Part wanted: the piece that stands between the two ball bearings of a free-running wheel.

The bearings are 6204 (20 × 47 × 14 mm). Their outer rings are pressed into the two ends of a hub 44 mm long, and between them the hub's bore is 40 mm. The inner rings slide on a 19.98 mm axle with a 0.5 mm chamfer at its end. An M8 screw in the axle's end clamps the whole stack against a shoulder with up to 15 kN, and that force must pass from one inner ring to the other. The inner rings are 28.6 mm across at their faces; nothing that stands still may touch the outer rings.

The wheel is assembled first, with your part loose inside, and then pushed onto the axle blind. The axle must find its way through. Indoor use, 600 pieces a year.

Two 14 mm bearings in a 44 mm hub leave 16 mm, and that is the length. The ends are 27 mm across, so they press on the 28.6 mm inner rings and stay clear of the outer ones.

A plain sleeve would drop to the bottom of the 40 mm bore and block the axle. I leave a collar of 39 mm on the middle 10 mm. It lets the spacer sink by only 0.5 mm. The 20.5 mm bore has 0.26 mm of room round the axle, and the axle's 0.5 mm chamfer picks up the rest.

The end faces reach out to 26 mm inside their chamfers. The inner rings' bores have rounded corners of 1 to 1.5 mm, so the contact starts at 23 mm at worst. That leaves π/4 × (26² − 23²) = 115 mm², and 15 kN press it with 130 MPa. Aluminium 6061-T6 carries that. The piece is turned from bar in two set-ups.

CAD program (build123d, mm):

```python
"""Wheel spacer."""

from build123d import *

KING_BEARING = (30, 55, 17)  # 32006 tapered roller bearing
FRONT_HUB = 44
WHEEL_SPACER = (20.5, 27, 39)


def polygon(points):
    """A face through corners (x, y) or (x, y, radius)."""
    if sum(a[0] * b[1] - a[1] * b[0] for a, b in zip(points, [*points[1:], points[0]])) < 0:
        points = points[::-1]
    face = Face(Wire.make_polygon([p[:2] for p in points]))
    for x, y, r in (p for p in points if len(p) == 3):
        face = face.fillet_2d(r, [face.vertices().sort_by_distance((x, y, 0))[0]])
    return face


def stepped(steps, bores=(), edge=0.5, z=0):
    """Half section of a turned piece from (diameter, length) steps outside and inside, with its edges broken."""
    def flank(rows, out):
        points, at = [], z
        for k, (d, length) in enumerate(rows):
            before, after = (out * (d - rows[j][0]) / 2 if 0 <= j < len(rows) else 2 * edge for j in (k - 1, k + 1))
            points += [(d / 2 - out * edge, at), (d / 2, at + edge)] if before > 1.5 * edge else [(d / 2, at)]
            at += length
            points += [(d / 2, at - edge), (d / 2 - out * edge, at)] if after > 1.5 * edge else [(d / 2, at)]
        return points
    outer = flank(steps, 1)
    return Plane.XZ * polygon(outer + (flank(bores, -1)[::-1] if bores else [(0, outer[-1][1]), (0, z)]))


def hub_spacer(bore, d, collar, length):
    """Stands between the inner rings of a hub's bearings; its collar keeps it in the middle while the axle goes in"""
    with BuildPart() as p:
        revolve(stepped([(d, 3), (collar, length - 6), (d, 3)], [(bore, length)], z=-length / 2), Axis.Z)
    return p.part


BALL_BEARING = {"6000": (10, 26, 8), "6001": (12, 28, 8), "6002": (15, 32, 9), "6203": (17, 40, 12), "6204": (20, 47, 14), "32006": KING_BEARING}

result = hub_spacer(*WHEEL_SPACER, FRONT_HUB - 2 * BALL_BEARING['6204'][2])
```
